A portable car charger must show its ratings for as long as it is used. They go on the underside of its control box, which lies on the ground and gets dragged over wet gravel.

- Surface: the flat plastic floor of the box. Measured from its centre, x across and y lengthwise, screw wells of 7 mm open at (±31, 5) and (±33, ±88) mm.
- The wells must stay free, because the box is opened through them for repair.
- The floor may be sunk by up to 0.3 mm under the label.
- The label carries no load, but it must not peel or be scraped off.
- Rain, -25 to +40 C.
- 30,000 a year.

The label has to stay readable on a face that rubs over gravel. It is clear polyester film, 0.2 mm thick, with adhesive on its back, and is cut from the printed roll on a steel-rule die.

The thickness follows from the floor. In a recess 0.3 mm deep, a 0.2 mm film lies 0.1 mm behind the face that touches the ground, so on flat ground the box rests on its own plastic and not on the label. Gravel is not flat: in a recess as wide as the label, its points reach further in than 0.1 mm and scrape the film. Print on the outer face would wear off, so the film is clear and printed in reverse on its back, under the adhesive: first the ratings, then a light grey ground over them, without which dark print would be lost against the black box. The stones then scratch the 0.2 mm of film and not the ratings.

The width is 50 mm. The two wells in the middle leave 2 x (31 - 3.5) = 55 mm between them, so 2.5 mm stays free on each side for the recess's edge. The length is 90 mm, which ends well short of the wells at the corners. The label's own corners are rounded to 3 mm, since a sharp corner is the first to lift.

CAD program (OpenSCAD, mm):

```openscad
// Rating label: clear film, its outer face on z = 0.
// The back, at z = FILM, is printed in reverse and then coated with adhesive.

$fn = 96;

FILM = 0.2;
RATING_LABEL = [50, 90, 3]; // x size, y size, corner radius

module rounded_rectangle(size) {
    offset(r = size[2])
        square([size[0] - 2 * size[2], size[1] - 2 * size[2]], center = true);
}

linear_extrude(height = FILM)
    rounded_rectangle(RATING_LABEL);
```
